This plate carries the moving optics in a PCR instrument's lid and presses a heated plate on the samples; 1,500 a year. Datum: centre of the 96 wells (12 x 8, 9 mm pitch), and the plate's underside. The optics look down through it.

- On top: posts at x ±59, y -78 and 81, each pressing with 25 N, or 73 N at motor stall.
- Below: the heated plate, on M3 screws at x ±50, y ±45, which must slide as it grows; its lead rises at (-36, 45) in a grommet for a 12 mm hole.
- Locating pins with 5 mm spigots at (-94, -72) and (94, 72).
- Two 100 mm rails along y at x ±85, centred on y 18.5, with M3 holes at 20 mm pitch.
- A 28 mm motor behind y 95, axis at x 85, height 30.
- A sensor at y -70 needs a bright surface facing it at x 80.5, ending at height 83.
- Three more M3 screws from above: two stop the carriage on the rail at x 85, at (77.5, -32.2) and (77.5, 69.2); one holds the scanner's home sensor, at (0, 66).

Room: x ±113, y -89 to 128. The deck is close below.

Pins, rails and motor must keep their places relative to each other, so they all share one sheet. The two upright faces are bent from the same blank.

The sheet is 3 mm galvanised steel, 210 x 175 mm. Three millimetres give the M3 threads six turns and let the pins' spigots sit in reamed 5 mm holes. At stall, two posts bend it about the heated plate's screws with 145 x 36 = 5,200 N mm, or 5,200 / (96 x 3² / 6) = 36 MPa beside the window.

A window of 108 x 72 mm opens all 96 wells to the optics. The heated plate's screws pass through 3.4 mm holes, so they can slide. The post holes are countersunk below: the screws centre the posts and lie flush above the deck.

The rear flange carries the motor. In the notched front corner a strip 12 mm wide is bent up to height 83. Its bare zinc is the bright surface that the sensor needs.

The part in OpenSCAD (millimetres):

```openscad
// Scanner base. Its underside lies at z = BASE_Z (180.5), its height in the instrument, not at 0.

$fn = 96;

SOCKETS = [[-94, -72], [94, 72]];
BASE_T = 3;
PLATE_Z = 143.5;
PITCH = 9;
COLUMNS = 12;
ROWS = 8;
PELTIER_T = 4;
BLOCK_H = 14.5;
BLOCK_Z = PLATE_Z + PELTIER_T;
BLOCK_TOP = BLOCK_Z + BLOCK_H;
FILM_Z = BLOCK_TOP + 5.8;
PIN_SPIGOT = 5;
CONTACT_T = 3;
FOIL_T = 0.3;
BACKING_T = 6.4;
SPACER_T = 3;
BASE = [210, 175];
BASE_Y = 1.5;
BASE_Z = FILM_Z + CONTACT_T + FOIL_T + BACKING_T + SPACER_T;
YOKE_HALF = 73;
CLIP_Z = 263.5;
CARRIAGE_L = 28.9;
GUIDE_X = 85;
GUIDE_Y = 18.5;
SCAN_Y = 33.5;
Y_FACE = 95;
Y_AXIS_H = 30;  // motor axis over the underside of the base
Y_MOTOR_PITCH = 23;
Y_MOTOR_SCREW = 2.5;
HEATER_LEAD = [-36, 45];
eps = 0.01;

function grid(dx, dy, nx = 2, ny = 2, at = [0, 0]) =
    [for (i = [0:nx - 1], j = [0:ny - 1]) at + [(i - (nx - 1) / 2) * dx, (j - (ny - 1) / 2) * dy]];

PRESS_SCREWS = grid(100, 90);
POSTS = grid(118, 159, at = [0, BASE_Y]);
Y_GUIDE_SCREWS = concat(grid(2 * GUIDE_X, 80, at = [0, GUIDE_Y]), grid(2 * GUIDE_X, 40, at = [0, GUIDE_Y]));
Y_STOPS = grid(0, 2 * SCAN_Y + CARRIAGE_L + 5.5, 1, 2, [GUIDE_X - 7.5, GUIDE_Y]);
Y_HOME = [0, 66];
CLAMP_SENSOR = [POSTS[2][1], CLIP_Z];
SENSOR_EYE = 8;
SENSOR_H = 5;
FLAG_GAP = 2.5;
FLAG_W = 12;

flag = YOKE_HALF + SENSOR_H + FLAG_GAP + BASE_T;
eye = CLAMP_SENSOR[0] + SENSOR_EYE;

function arc(c, r, a, b, n = 24) =
    [for (i = [0:n]) c + r * [cos(a + (b - a) * i / n), sin(a + (b - a) * i / n)]];

module rounded_rectangle(size, r) {
    offset(r = r) square(size - [2 * r, 2 * r], center = true);
}

// Section of a bent sheet: flat from start, then up along the outer face to the top.
module strip(start, face, top, t = BASE_T) {
    bend = [face - 2 * t, 2 * t];
    polygon(concat(
        [[start, 0]],
        arc(bend, 2 * t, -90, 0),
        [[face, top], [face - t, top]],
        arc(bend, t, 0, -90),
        [[start, t]]
    ));
}

// Round holes both ways from a plane. Tapped holes have the thread's major diameter.
module holes(d, places) {
    for (p = places)
        translate(p) cylinder(d = d, h = 2 * (BASE_T + eps), center = true);
}

module plate() {
    linear_extrude(BASE_T)
        difference() {
            translate([0, BASE_Y]) rounded_rectangle(BASE, 1);
            rounded_rectangle([COLUMNS * PITCH, ROWS * PITCH], 4);
            translate([flag - 2.5 * BASE_T + BASE[0] / 2, eye + FLAG_W - BASE[1] / 2])
                rounded_rectangle(BASE, BASE_T / 2);
        }
}

translate([0, 0, BASE_Z])
    difference() {
        union() {
            plate();

            // the clamp sensor's flag, bent up in the notched corner
            translate([0, eye, 0]) rotate([90, 0, 0])
                linear_extrude(FLAG_W, center = true)
                    strip(flag - 4 * BASE_T, flag, CLAMP_SENSOR[1] - BASE_Z);

            // motor bracket
            translate([GUIDE_X, 0, 0]) rotate([90, 0, 90])
                linear_extrude(32, center = true)
                    strip(BASE[1] / 2 - 10, Y_FACE, Y_AXIS_H + 16);
        }

        holes(3, concat(Y_GUIDE_SCREWS, Y_STOPS, [Y_HOME]));
        holes(3.4, PRESS_SCREWS);
        holes(4.2, POSTS);
        holes(PIN_SPIGOT, SOCKETS);
        holes(12, [HEATER_LEAD]);

        // countersunk screws centre the posts, and lie flush over the deck
        for (p = POSTS)
            translate([p[0], p[1], -eps]) cylinder(r1 = 4.5 + eps, r2 = 2.1, h = 2.4 + eps);

        // motor seat
        translate([0, Y_FACE, 0]) rotate([90, 0, 0]) {
            holes(22.4, [[GUIDE_X, Y_AXIS_H]]);
            holes(Y_MOTOR_SCREW + 0.4, grid(Y_MOTOR_PITCH, Y_MOTOR_PITCH, at = [GUIDE_X, Y_AXIS_H]));
        }
    }
```
